Needed: 60,000 a year of a part that takes 630 A from a cable lug to one fuse blade, 6 mm thick and 32 deep, in a warm switchboard. The datum is its plastic seat, at the jaw's centre. The blade's lower edge stops 21 mm up; the jaw is 3 to 5 mm open at rest and its inner edge lies 16.75 mm from centre, before a 1.5 mm ledge. The M12 terminal bolt, with an 18 mm hexagon head behind, stands 48.25 mm outward and is tightened to 32 N m. The seat, 3 mm thick, has an 11.3 mm hole for an M8 screw from behind and four pockets, 7.2 wide and 2 deep, on a 22 × 17 grid. Two C springs of 3 mm wire cross under the blade, 4.6 mm apart; their tips press from outside with 105 N, 41 mm up and 19 apart.

A joint in the path would heat, so lug face and jaw are one strip: half-hard copper, 3 mm thick, from a progressive die, then silver plated. The neck beside the bends is the narrowest plain section, 31 × 3 = 93 mm², or 6.8 A/mm².

A 4 mm slit divides each side into two fingers, so each spring works its own pair. It widens to 9.5 mm lower down, where the springs cross. The fingers lean in by 1.7° to a gap of about 4 mm, and the blade spreads them nearly flat. Ground bevels of 12° open the mouth to 7 mm. Conical dimples locate the spring tips.

Four half-sheared dowels fill the pockets and take the spanner's torque, 32,000/(4 × 13.9) = 575 N each. The tapped collar is 2.6 mm long, shorter than the seat is thick, so its screw always pulls the floor down. Two bridges, 18.2 mm apart, stop the bolt head turning.

The model, in build123d:

```python
"""Contact."""

from math import cos, radians, sin, tan
from build123d import *

LENGTH = 239
HEIGHT = 88
SEAT_H = 35
STRIP, BEND_R = 3, 2.5
JAWS_APART = 80
JAW_L = 33.5
ROOT_GAP, LEAN = 5.5, 1.7  # the fingers close to 4; the blade spreads them until they lie flat on it
FLOOR_W, SHOULDER_ANGLE = 35.5, 69
CHEEK_L = STRIP
TAB_W, NECK_W, NECK_L, NECK_RUN, CORNER_R = 35, 31, 3.5, 4, 2.5
SLIT_W, SLIT_L, SLOT_W, SLOT_RUN, SLOT_R = 4, 28.5, 9.5, 5, 1.5  # between the fingers, and on into the shoulder
BEVEL_L, BEVEL_ANGLE = 8, 12
DIMPLE_D, DIMPLE_PITCH, DIMPLE_DOWN = 5, 19, 12  # conical seats of the springs' tips
DIMPLE_HOLE = 2.5  # the dimple is coined round a pierced hole, smaller than the wire
TERMINAL_PITCH, TERMINAL_HOLE = 210, 13  # M12 studs, IEC 60269-2
BRIDGE_PITCH, BRIDGE_L, BRIDGE_H = 22.7, 14, 2.5  # two bridges keep the bolt's head from turning
BRIDGE_W = 1.5 * STRIP
COLLAR_THREAD, COLLAR_H = 8, 2.6  # a tapped collar ends inside the seat, so that the screw (8 N m) draws the contact down on it
DOWEL_D = 7
DOWEL_H = 1.8
DOWEL_GRID = (22, 17, 2, 2)
JAW_Y = (JAWS_APART + JAW_L) / 2
JAW_H = HEIGHT - SEAT_H
BOLT_Y = TERMINAL_PITCH / 2 - JAW_Y
TAB_END = LENGTH / 2 - JAW_Y
MID_R = BEND_R + STRIP / 2
SHOULDER_L = ((FLOOR_W - ROOT_GAP - STRIP) / 2 + MID_R * (2 * cos(radians(SHOULDER_ANGLE)) - 1)) / sin(radians(SHOULDER_ANGLE))
FLARE_L = (SLOT_W - SLIT_W) / 2
TAB_SIDE = [(NECK_W / 2, JAW_L / 2), (NECK_W / 2, JAW_L / 2 + NECK_L), (TAB_W / 2, JAW_L / 2 + NECK_L + NECK_RUN), (TAB_W / 2, TAB_END)]
COLLAR_D = COLLAR_THREAD + STRIP
FROM_Y = (Align.CENTER, Align.MIN)
TO_Y = (Align.CENTER, Align.MAX)
ON_BASE = (Align.CENTER, Align.CENTER, Align.MIN)


def jaw_line():
    """Middle line of half a jaw: floor, cheek, shoulder and fingers."""
    with BuildLine() as line:
        floor = Line((0, STRIP / 2), (FLOOR_W / 2, STRIP / 2))
        heel = JernArc(floor @ 1, floor % 1, MID_R, 90)
        cheek = PolarLine(heel @ 1, CHEEK_L, 90)
        elbow = JernArc(cheek @ 1, cheek % 1, MID_R, SHOULDER_ANGLE)
        shoulder = PolarLine(elbow @ 1, SHOULDER_L, 90 + SHOULDER_ANGLE)
        root = JernArc(shoulder @ 1, shoulder % 1, MID_R, LEAN - SHOULDER_ANGLE)
        PolarLine(root @ 1, JAW_H - (root @ 1).Y, 90 + LEAN)
    return line.edges().sort_by(Axis.Y)


line = jaw_line()
root, tip = line[-2] @ 0, line[-1] @ 1
with BuildPart() as contact:
    # Half of the jaw
    with BuildSketch(Plane.XZ):
        trace(line, STRIP)
    extrude(amount=JAW_L / 2, both=True)
    # Slit between the fingers, widening into a slot for the springs
    with BuildSketch(Plane.YZ), Locations((0, JAW_H - SLIT_L)):
        Rectangle(SLIT_W, JAW_H, align=FROM_Y)
        Trapezoid(SLOT_W, FLARE_L, 45, align=TO_Y)
        with Locations((0, -FLARE_L)):
            Rectangle(SLOT_W, SLOT_W, align=TO_Y)
    extrude(amount=root.X + STRIP / 2, mode=Mode.SUBTRACT)
    with BuildSketch(Location((root.X, 0, root.Y), (0, 90 - SHOULDER_ANGLE, 0))):
        RectangleRounded(2 * SLOT_RUN, SLOT_W, SLOT_R)
        split(bisect_by=Plane.YZ)
    extrude(amount=STRIP, both=True, mode=Mode.SUBTRACT)
    fillet(contact.faces().group_by(Axis.Z)[-1].edges().group_by(SortBy.LENGTH)[0], CORNER_R)
    # Lead-in bevel and dimples
    with BuildSketch(Plane.XZ), Locations(Location(tip, LEAN)), Locations((-STRIP / 2, 0)):
        Polygon((0, 0), (0, -BEVEL_L), (BEVEL_L * tan(radians(BEVEL_ANGLE)), 0), align=None)
    extrude(amount=JAW_L / 2, both=True, mode=Mode.SUBTRACT)
    finger = Plane((tip.X, 0, tip.Y), (0, 1, 0), (1, 0, tan(radians(LEAN)))).offset(STRIP / 2)
    with Locations(finger), Locations((0, -DIMPLE_DOWN)), GridLocations(DIMPLE_PITCH, 0, 2, 1):
        CounterSinkHole(DIMPLE_HOLE / 2, DIMPLE_D / 2, STRIP, 90)
    # Half of the terminal tab, with a bridge pressed out behind
    with BuildSketch() as tab:
        Polygon((0, JAW_L / 2), *TAB_SIDE, (0, TAB_END), align=None)
        fillet(tab.vertices().filter_by(lambda v: v.X > STRIP and v.Y > JAW_L / 2 + STRIP), CORNER_R)
    extrude(amount=STRIP)
    for z, mode in ((0, Mode.ADD), (STRIP, Mode.SUBTRACT)):
        with BuildSketch(Plane.YZ.offset(BRIDGE_PITCH / 2)), Locations((BOLT_Y, z)):
            Trapezoid(BRIDGE_L + (STRIP - 2 * z) * tan(radians(45 / 2)), BRIDGE_H, 45, rotation=180, align=FROM_Y)
        extrude(amount=BRIDGE_W / 2, both=True, mode=mode)
    mirror(about=Plane.YZ)
    with Locations((0, BOLT_Y)):
        Hole(TERMINAL_HOLE / 2, STRIP)
    # Extruded collar and half-sheared dowels in the floor
    Cylinder(COLLAR_D / 2, COLLAR_H, rotation=(180, 0, 0), align=ON_BASE)
    Hole(COLLAR_THREAD / 2, STRIP + COLLAR_H)
    for z, mode in ((0, Mode.ADD), (STRIP, Mode.SUBTRACT)):
        with BuildSketch(Plane.XY.offset(z)), GridLocations(*DOWEL_GRID):
            Circle(DOWEL_D / 2)
        extrude(amount=-DOWEL_H, mode=mode)

result = contact.part
```
